Eight bronze contacts of an RJ45 jack, each 0.48 x 0.5 mm, must be held in position as one unit while they are fitted to the jack and soldered to the board. With the port's centre on the board's front face as datum, four legs stand 6.7 mm up, at -4.59, -2.55, -0.51 and 1.53 mm across, and four stand 4.9 mm up, at -1.53, 0.51, 2.55 and 4.59 mm. All run square to the board and are straight for the first 3 mm. The unit enters a pocket in the jack from the board side; the pocket is 12.1 mm wide, reaches from 3.4 to 7.7 mm above centre and is 2.55 mm deep. It must not fall out before the board closes the pocket. It sees solder heat and 57 V between contacts, must meet UL 94 V-0, and 480,000 are needed a year.

Threading eight thin legs through holes 480,000 times a year would be slow and would leave them loose, so the carrier is moulded around them. PBT-GF30 V0 keeps its shape in solder heat and insulates the legs.

The block is 12.0 x 4.2 x 2.5 mm, which leaves 0.05 mm to the pocket on each side. It grips only the straight part of the legs. The sides taper by half a degree both ways from the plane of the upper row, where the mould parts.

With that play alone the block could drop out on the way to the board. Four small ribs, two above and two below, therefore stand 0.1 mm proud and are crushed by 0.05 mm each as the block goes in. They are 0.6 mm wide, and ramped at the leading end so that they start easily.

The part in FreeCAD (millimetres):

```python
"""Contact carrier."""

import math

import FreeCAD as App
import Part
from FreeCAD import Vector

DRAFT = 0.5
PINS, PIN_PITCH = 8, 1.02
ROOM_W = 12.1
CARRIER_L, CARRIER_FLOOR, CARRIER_TOP, CARRIER_PLAY = 2.5, 3.4, 7.7, 0.05  # its pocket
CRUSH_W, CRUSH_H = 0.6, 0.1  # ribs that wedge the carrier until the board shuts it in
SPRING_W, SPRING_T = 0.48, 0.5
HIGH = 6.7
LOW_TAIL = 4.9  # the low legs step down to their row of tails


def row(count, pitch):
    return [(i - (count - 1) / 2) * pitch for i in range(count)]


PIN_X = row(PINS, PIN_PITCH)

top, bottom = CARRIER_TOP - CARRIER_PLAY, CARRIER_FLOOR + CARRIER_PLAY
width = ROOM_W - 2 * CARRIER_PLAY

# the draft runs both ways from the high row
low_in = (HIGH - bottom) * math.tan(math.radians(DRAFT))
top_in = (top - HIGH) * math.tan(math.radians(DRAFT))
carrier = Part.makeWedge(
    -width / 2 + low_in, bottom, low_in, 0, -width / 2,
    width / 2 - low_in, HIGH, CARRIER_L - low_in, CARRIER_L, width / 2,
)
upper = Part.makeWedge(
    -width / 2, HIGH, 0, top_in, -width / 2 + top_in,
    width / 2, top, CARRIER_L, CARRIER_L - top_in, width / 2 - top_in,
)
carrier = carrier.fuse(upper)

for y, out in ((top, CRUSH_H), (bottom, -CRUSH_H)):
    for x in row(2, ROOM_W - 2 * CRUSH_W):
        profile = [(y, CRUSH_W), (y + out, CRUSH_W), (y + out, CARRIER_L - CRUSH_W), (y, CARRIER_L - CRUSH_H)]
        points = [Vector(x - CRUSH_W / 2, py, pz) for py, pz in profile]
        rib = Part.Face(Part.makePolygon(points + points[:1])).extrude(Vector(CRUSH_W, 0, 0))
        carrier = carrier.fuse(rib)

# the tails stand a pitch sideways from the arms of their springs
tails = [(x + PIN_PITCH, LOW_TAIL) if i % 2 else (x - PIN_PITCH, HIGH) for i, x in enumerate(PIN_X)]
slots = [
    Part.makeBox(SPRING_W, SPRING_T, 2 * CARRIER_L, Vector(x - SPRING_W / 2, y - SPRING_T / 2, -CARRIER_L / 2))
    for x, y in tails
]

result = carrier.cut(Part.makeCompound(slots)).removeSplitter()
Part.show(result)
```
